Work surface of a wafer sorter, under cleanroom downflow that must pass through it. Millimetres from the robot's axis, front −y.

- Frame below: 960 × 980, M8 threads at (±460, ±470). Two crossbars, 40 wide, touch the deck's underside at y ±170.
- Robot: lowered through, 275 across; its 286 rim then covers the edge.
- Six 2 kg cassette stands at ±28, ±66.5 and ±105° from the front. Each has three M8 studs on 20 mm feet: one at radius 492, two 395 out and 44 to either side.
- Aligner: four M5 screws, 200 × 80, centred at (245, 328), turned −29°.
- Gantry: M8 screws into the frame at x ±460, y 282, 317 and 390.
- Button plate: M4 screws, 84 × 144, centred at (−396, −369); switches hang within 50 × 120.
- Trackball shelf, 50 N: M5 screws at y −479, x ±63.5 and ±190.5.
- Cables: one by each stand and the aligner; a bundle at (408, 418).

The deck needs threads, stiffness and many holes in one wipeable sheet. I choose 16 mm phenolic laminate of the ESD grade, as plain laminate holds a charge beside the wafers. It is routed on a vacuum table, then drilled and tapped in a jig. It measures 1,016 × 992 mm, so it overhangs the frame; corners are rounded to 32 mm and the top edge is chamfered.

Air passes through 25.4 mm holes at 38.1 mm pitch. That opens 35% where no hole is left out, with 12.7 mm between holes. The pattern's rows at y −164.7 and 178.2 are left out, as they would lie on the crossbars: their 36 holes would pass next to no air and gather dirt. Any hole centred within 23 mm of a stud is left out, so its edge stays outside the 10 mm radius of the stand's foot.

The robot's opening is 278 mm: the body passes, and the rim overlaps by 4 mm all round. The switches get a 66 × 130 mm opening.

Stands screw straight into the laminate. The gantry's screws pass through 9 mm holes, so its load goes to the frame. Corner screws are countersunk flush. Cable holes are 16 mm, and 40 mm for the bundle.

The model, in build123d:

```python
"""Deck."""

from build123d import *

PROFILE = 40
DECK_W = 1016
DECK_D = 992
DECK_T = 16
DECK_R = 32
VENT_D, VENT_PITCH, VENT_X, VENT_Y, VENT_COLUMNS, VENT_ROWS = 25.4, 38.1, 43, -279, 9, 18
DECK_OPENING, CABLE_HOLE, GANTRY_HOLE, GANTRY_HOLE_AT = 278, 16, 40, (408, 418)
FRAME_W, FRAME_D = 960, 980
POST_X, POST_Y = (FRAME_W - PROFILE) / 2, (FRAME_D - PROFILE) / 2
BEARER_Y = 170  # crossbars under the deck
SHELF_Y = -455
SHELF_PITCH = 127
SHELF_HOLE_Y = -24
BUTTON_PLATE_AT = (-396, -369)
BUTTON_PLATE_W = 102
BUTTON_PLATE_D = 162
STATION_ANGLES = [side * (28 + 38.5 * k) for side in (-1, 1) for k in range(3)]  # from the front
STATION_R = 352
STATION_POSTS = [(140, 0), (43, -44), (43, 44)]
STATION_CABLE_X = 93
STATION_CABLE_Y = (0, 32, 0, 0, -32, 0)  # clear of the crossbar under the deck
ALIGNER_AT = (245, 328)
ALIGNER_ANGLE = -29
GANTRY_Y = 440
GANTRY_FACE = GANTRY_Y - PROFILE / 2
GUSSET_HOLES = (30, 103, 138)
CLEAR = {2: 2.4, 2.5: 2.9, 3: 3.4, 4: 4.5, 5: 5.5, 6: 6.6, 8: 9}
HIGH = (Align.CENTER, Align.CENTER, Align.MAX)
UP = (0, 0, 1)
RIGHT = (1, 0, 0)
BACK = (0, 1, 0)
CUT, BOTH = Mode.SUBTRACT, (-1, 1)


def on(x, y, z, out=UP, along=None):
    """A place on a face: its z points out of the face."""
    return Location(Plane((x, y, z), x_dir=along or (BACK if out[0] else RIGHT), z_dir=out))


def each(frames, places):
    """Every place in every frame."""
    frames, places = ([v] if isinstance(v, Location) else v for v in (frames, places))
    return [frame * place for frame in frames for place in places]


def grid(dx, dy, z=0, out=UP):
    """Four places on a rectangle, or two if one side is nil."""
    return [on(x, y, z, out) for x in sorted({-dx / 2, dx / 2}) for y in sorted({-dy / 2, dy / 2})]


def pad(w, d, r, z0, z1, at=(0, 0), mode=Mode.ADD):
    """A plate or pocket with round corners."""
    with BuildSketch(Plane.XY.offset(z0)) as shape:
        with Locations(at):
            RectangleRounded(w, d, r)
    extrude(shape.sketch, z1 - z0, mode=mode)


def drill(places, d, depth):
    with Locations(places):
        Cylinder(d / 2, depth, align=HIGH, mode=CUT)


def countersink(places, m, depth):
    drill(places, CLEAR[m], depth)
    with Locations(places):
        Cone(m / 2, 1.12 * m, 0.62 * m, align=HIGH, mode=CUT)


CORNERS = [Pos(x * POST_X, y * POST_Y) * Rot(0, 0, 90 * k) for k, (x, y) in enumerate(((1, 1), (-1, 1), (-1, -1), (1, -1)))]
STATIONS = [Rot(0, 0, a - 90) * Pos(STATION_R, 0) for a in STATION_ANGLES]
ALIGNER = Pos(*ALIGNER_AT) * Rot(0, 0, ALIGNER_ANGLE)
GUSSETS = [Pos(s * POST_X, GANTRY_FACE) * Rot(0, 0, -90) for s in BOTH]
SHELF_HOLES = [on((k - 1.5) * SHELF_PITCH, SHELF_HOLE_Y, 0) for k in range(4)]
BUTTON_PLATE_HOLES = grid(BUTTON_PLATE_W - 18, BUTTON_PLATE_D - 18)
POST_HOLES = [on(x, y, 0) for x, y in STATION_POSTS]
STATION_CABLES = [station * Pos(STATION_CABLE_X, y) for station, y in zip(STATIONS, STATION_CABLE_Y)]
ALIGNER_FEET, ALIGNER_CABLE = grid(200, 80), on(95, 0, 0)
DECK_CABLES = STATION_CABLES + [ALIGNER * ALIGNER_CABLE]
GUSSET_FOOT_HOLES = [on(v, 0, 0) for v in GUSSET_HOLES]


def vent_holes():
    """The deck's perforation, less the rows on the crossbars and the holes too near the robot's opening, the stands' studs, the aligner's screws, the cable holes and the button plate."""
    solid = [(p.position, 23) for p in each(STATIONS, POST_HOLES) + each(ALIGNER, ALIGNER_FEET) + DECK_CABLES]
    solid += [(Vector(), DECK_OPENING / 2 + 19), (Vector(*BUTTON_PLATE_AT), 120)]
    rows = [y for y in (VENT_Y + j * VENT_PITCH for j in range(VENT_ROWS)) if abs(abs(y) - BEARER_Y) > PROFILE / 2]
    spots = [(s * (VENT_X + i * VENT_PITCH), y) for s in BOTH for i in range(VENT_COLUMNS) for y in rows]
    return [spot for spot in spots if all((Vector(*spot) - at).length > room for at, room in solid)]


with BuildPart() as deck:
    pad(DECK_W, DECK_D, DECK_R, -DECK_T, 0)
    chamfer(deck.edges().group_by(Axis.Z)[-1], 1.5)
    drill(on(0, 0, 0), DECK_OPENING, DECK_T)
    pad(66, 130, 8, -DECK_T, 0, BUTTON_PLATE_AT, CUT)
    countersink(CORNERS, 8, DECK_T)
    drill(each(GUSSETS, GUSSET_FOOT_HOLES), CLEAR[8], DECK_T)
    drill(each(STATIONS, POST_HOLES), 8, DECK_T)
    drill(DECK_CABLES, CABLE_HOLE, DECK_T)
    drill(Pos(*GANTRY_HOLE_AT), GANTRY_HOLE, DECK_T)
    drill(each(ALIGNER, ALIGNER_FEET) + each(Pos(0, SHELF_Y), SHELF_HOLES), 5, DECK_T)
    drill(each(Pos(*BUTTON_PLATE_AT), BUTTON_PLATE_HOLES), 4, DECK_T)
    drill(vent_holes(), VENT_D, DECK_T)

result = deck.part
```
